A cart's control drawer, with up to 20 kg of electronics, needs its floor and side walls as one part; flat front and back walls, 1.5 mm thick, close it to a depth of 280 mm. It hangs between two slides, each 19 mm thick and 53 mm high, whose fixed sides are 598 mm apart. Measured from the middle of the drawer's lower front edge, the slides' M5 screws are 30 mm up and 40, 145 and 250 mm back, and four press-in standoffs for 7.1 mm holes stand in the floor 250 mm to each side, 52 and 232 mm back. A lid with 14 mm deep lips closes the top at 200 mm and must not stand out beyond the drawer's sides. Sixty a year are wanted, for dry halls.

The slides leave 598 - 2 × 19 = 560 mm, which fixes the outside width. Floor and sides are folded from one laser-cut blank of 1.5 mm DC01, a steel that folds and welds well. It is 277 mm deep, and the two end walls bring it to 280 mm.

Each side rises to a shoulder at 170 mm, steps in by 19 mm and goes on to 200 mm. The lid's lips hang over this narrower neck, so they stay within the 560 mm width. The steps also stiffen the upper edges of the thin sheet. Six bends make the whole section.

The standoff holes' centres lie 30 mm in from the shell's outer sides. The electronics' weight therefore enters the floor close to its folds, not in its soft middle. Three 5.5 mm holes on each side share the load between six slide screws.

Powder coat follows once the end walls are welded in.

CAD program (OpenSCAD, mm):

```openscad
// Box shell. Its origin lies under the middle of its depth, 140 mm behind the drawer's lower front edge; Y points to the back.

$fn = 96;
eps = 0.1;

BOX_W = 560;
BOX_H = 200;
BOX_T = 1.5;
BOX_STEP = 19;
BOX_SHOULDER = 170;
BOX_D = 280;
BOX_HALF = [
    [BOX_W / 2 - BOX_T / 2, BOX_T / 2],
    [BOX_W / 2 - BOX_T / 2, BOX_SHOULDER - BOX_T / 2],
    [BOX_W / 2 - BOX_STEP - BOX_T / 2, BOX_SHOULDER - BOX_T / 2],
    [BOX_W / 2 - BOX_STEP - BOX_T / 2, BOX_H + BOX_STEP]  // runs past the open top, which is trimmed at BOX_H
];
BOX_PATH = concat([for (i = [len(BOX_HALF) - 1 : -1 : 0]) [-BOX_HALF[i][0], BOX_HALF[i][1]]], BOX_HALF);
SHELL_D = BOX_D - 2 * BOX_T;
SLIDE_Z = 30;
SLIDE_HOLE = 5.5;  // M5, ISO 273 medium
INNER_SCREWS = [40, 145, 250];
MOUNT_SCREWS = [for (x = [-250, 250], y = [52, 232]) [x, y]];
STANDOFF_HOLE = 7.1;


// The area within a path moved out by d, with its outer and inner corners rounded.
module rounded_area(path, d, r_outer, r_inner) {
    offset(r = -r_inner) offset(delta = r_inner)
        offset(r = r_outer) offset(delta = -r_outer)
            offset(delta = d) polygon(path);
}

// The section of a sheet folded square along a middle line, with inside radius r.
module folded_section(path, t, r) {
    difference() {
        rounded_area(path, t / 2, r + t, r);
        rounded_area(path, -t / 2, r, r + t);
    }
}

module shell() {
    difference() {
        rotate([90, 0, 0])
            linear_extrude(SHELL_D, center = true)
                intersection() {
                    folded_section(BOX_PATH, BOX_T, BOX_T);
                    translate([-BOX_W, -BOX_H]) square([2 * BOX_W, 2 * BOX_H]);
                }

        for (p = MOUNT_SCREWS)
            translate([p[0], p[1] - BOX_D / 2, -eps])
                cylinder(d = STANDOFF_HOLE, h = BOX_T + 2 * eps);

        for (y = INNER_SCREWS)
            translate([0, y - BOX_D / 2, SLIDE_Z])
                rotate([0, 90, 0])
                    cylinder(d = SLIDE_HOLE, h = 2 * BOX_W, center = true);
    }
}

shell();
```
